One leg of a fork has a spring but no damper. Its rod still needs guiding at the lower end, inside an oil-filled tube, and something must stop the leg from pulling apart. This piece does both.

- Tube: honed aluminium, 20 mm bore. The piece slides 200 mm along it at every full stroke, and oil must pass it freely both ways.
- Rod: 10 mm steel, screwed in for good. Its end has a plain nose 8.6 mm across and 3 mm long, then 11 mm of M10 × 1 thread.
- A top-out spring, 14 mm inside and 19 mm outside, surrounds the rod and stands on this piece. It presses with about 190 N when the leg is pulled out hard.
- Quantity: 4,000 a year.

It rubs on a bare aluminium bore, so I make it of brass, which runs well there in oil and turns easily from bar.

The head is 19.8 mm across, 0.1 mm clear of the bore on each side, and 6 mm long. Six flats milled 18 mm apart leave six narrow lands to guide the rod. Between flats and bore there is more than 30 mm² for the oil, so the head adds little damping. The lands are only about 1.9 mm wide, but the rod's end carries little side load.

The head's upper face is the spring's seat. A 13.6 mm sleeve rises 14 mm from it, keeps the spring central with 0.2 mm to spare on each side, and gives the rod 11.5 mm of thread. The socket is blind, with a plain 9.1 mm recess at the bottom for the rod's nose.

The part in FreeCAD (millimetres):

```python
"""Plunger. Guides the brake leg's rod and seats its top-out spring; the oil passes its flats."""

import math

import FreeCAD as App
import Part
from FreeCAD import Vector

CARTRIDGE_BORE = 20
ROD_D = 10
HOLDER_FLANGE_Z = 10
ROD_FOOT = 11

HOLDER_TOP = ROD_FOOT + 13
HOLDER_THREAD_Z = ROD_FOOT + 1.5
ROD_SLEEVE, ROD_SOCKET = 13.6, (ROD_D - 0.9, ROD_D)  # the socket's core takes the rod's plain nose
PLUNGER_Z = HOLDER_FLANGE_Z - 6
PLUNGER_HEX = 18
CHAMFER = 0.3

hex_radius = PLUNGER_HEX / 2 / math.cos(math.radians(30))
corners = [
    Vector(
        hex_radius * math.cos(math.radians(60 * i)),
        hex_radius * math.sin(math.radians(60 * i)),
        PLUNGER_Z,
    )
    for i in range(6)
]
flats = Part.Face(Part.makePolygon(corners + corners[:1])).extrude(
    Vector(0, 0, HOLDER_FLANGE_Z - PLUNGER_Z)
)

flange = Part.makeCylinder(
    (CARTRIDGE_BORE - 0.2) / 2, HOLDER_FLANGE_Z - PLUNGER_Z, Vector(0, 0, PLUNGER_Z)
)
rims = [e for e in flange.Edges if isinstance(e.Curve, Part.Circle)]
flange = flange.makeChamfer(CHAMFER, rims).common(flats)

sleeve = Part.makeCylinder(
    ROD_SLEEVE / 2, HOLDER_TOP - HOLDER_FLANGE_Z, Vector(0, 0, HOLDER_FLANGE_Z)
)
top_rim = [e for e in sleeve.Edges if e.CenterOfMass.z > HOLDER_TOP - CHAMFER]
sleeve = sleeve.makeChamfer(CHAMFER, top_rim)

core_d, socket_d = ROD_SOCKET
core = Part.makeCylinder(core_d / 2, HOLDER_TOP - ROD_FOOT, Vector(0, 0, ROD_FOOT))
socket = Part.makeCylinder(
    socket_d / 2, HOLDER_TOP - HOLDER_THREAD_Z, Vector(0, 0, HOLDER_THREAD_Z)
)

result = flange.fuse(sleeve).cut(core.fuse(socket)).removeSplitter()
Part.show(result)
```
